- Forms the top and both ends of a box that spreads blower air over a supply filter and feeds an exhaust filter above. Flat 1.5 mm plates close its front and back, 457 mm over their outer faces.
- Datum: the filter's centre, at the underside of the box's 1.5 mm thick foot frame, which is 1,219 mm wide and 457 mm deep.
- Lift bars sit at a height of 60.8 mm, 580 mm left and right. A 60 mm wide blower beam sits at the same height, 480 mm right.
- Exhaust collar: 610 mm wide, 406 mm deep, seated at 301.1 mm. Its opening, 570 x 366 mm, is centred 180 mm left and 25 mm back.
- Blower mouth: on a vertical face 130 mm right, 160 mm deep and 170 mm high, centred 55 mm back and 185.8 mm up. Four M5 screws sit ±96 and ±65 mm from its centre. The blower extends 400 mm to the right.
- 0.22 m³/s goes down, at about 90 Pa (estimated). Leaks return to the blower.
- 2,000 a year.

Blower and exhaust filter both need height, but they can stand side by side. I therefore make the box low over the whole filter, with a tower only to the left of the blower.

One strip of 1.5 mm 304, 454 mm wide, is folded six times to make ends, shoulders and tower. In one piece it has no seam across the top, and sealing welds are needed only along its edges. Leaks are drawn back to the blower, so those welds need not be perfect.

The tower is 620 mm wide, just enough for the 610 mm collar between its bends. The right shoulder is 479.5 mm long and leaves room for the 400 mm blower.

Under that shoulder the box is only 59 mm high. About 39% of the supply air, 0.086 m³/s, passes through 0.059 x 0.454 m at 3.2 m/s. Its dynamic pressure is about 6 Pa against some 90 in the box, so the far end of the filter is still fed.

Both openings and the four clinch-nut holes are cut in the flat.

The part in CadQuery (millimetres):

```python
"""Plenum wrap, in the whole cabinet's coordinates: x runs to the back, y to the left and z up.

The brief's datum lies at (-285, 0, 934.2), which is (SUPPLY_X, 0, PLENUM_Z).
"""

import cadquery as cq

SIDES = 1, -1
T = 1.5
PLATE = 3
SHELF_Z = 850
STEP_Z = 995
ROOF_Z = 1428
SUPPLY, SUPPLY_X = (457, 1219, 78), -285
EXHAUST, EXHAUST_AT = (406, 610, 149), (-260, 180)  # the exhaust filter, 16 x 24 in
FRAME_W = 20
GASKET_SET = 3.1
COLLAR = 10
PLENUM_LIFT, CARRIER_DROP = 13, 8  # the travels that free the filters
TOWER_Y = (-130, 490)
BLOWER_AT = (-150, -350, 1225)
SCROLL_W = 160
THROAT = (-190, -20)

PLENUM_Z = SHELF_Z + SUPPLY[2] + 2 * GASKET_SET
CARRIER_Z = ROOF_Z - T - EXHAUST[2] - 2 * GASKET_SET - PLATE
TOWER_Z = CARRIER_Z - CARRIER_DROP - PLENUM_LIFT - COLLAR - 2
SCROLL_SCREW_X = [BLOWER_AT[0] - SCROLL_W / 2 + k * (SCROLL_W / 2 + 16) for k in SIDES]
CLINCH_M5 = 6.4


def plenum_block(inset, convex, concave):
    """The plenum's outline as a solid block, drawn in by the inset, with its bends' radii."""
    half, step, top = SUPPLY[1] / 2 - inset, STEP_Z - inset, TOWER_Z - inset
    y0, y1 = TOWER_Y[0] + inset, TOWER_Y[1] - inset
    outline = [(half, PLENUM_Z + T), (half, step), (y1, step), (y1, top),
               (y0, top), (y0, step), (-half, step), (-half, PLENUM_Z + T)]
    x0 = SUPPLY_X - SUPPLY[0] / 2 + T
    length = SUPPLY[0] - 2 * T
    inside_corners = cq.selectors.BoxSelector((x0, y0 - 1, step - 1), (x0 + length, y1 + 1, step + 1))
    return (
        cq.Workplane("YZ", origin=(x0, 0, 0))
        .polyline(outline)
        .close()
        .extrude(length)
        .edges("|X and (>Z or >Y or <Y) and (not <Z)")
        .fillet(convex)
        .edges("|X")
        .edges(inside_corners)
        .fillet(concave)
    )


wrap = plenum_block(0, 2 * T, T).cut(plenum_block(T, T, 2 * T))

exhaust = (
    cq.Workplane("XY", origin=(*EXHAUST_AT, TOWER_Z))
    .box(EXHAUST[0] - 2 * FRAME_W, EXHAUST[1] - 2 * FRAME_W, 4 * T)
)
throat = (
    cq.Workplane("XY", origin=(BLOWER_AT[0] - SCROLL_W / 2, TOWER_Y[0], BLOWER_AT[2] + sum(THROAT) / 2))
    .box(SCROLL_W, 4 * T, THROAT[1] - THROAT[0])
)
scroll_holes = (
    cq.Workplane("XZ", origin=(0, TOWER_Y[0], 0))
    .pushPoints([(x, BLOWER_AT[2] + z) for x in SCROLL_SCREW_X for z in (THROAT[0] + 20, THROAT[1] - 20)])
    .circle(CLINCH_M5 / 2)
    .extrude(6, both=True)
)

result = wrap.cut(exhaust).cut(throat).cut(scroll_holes)
```
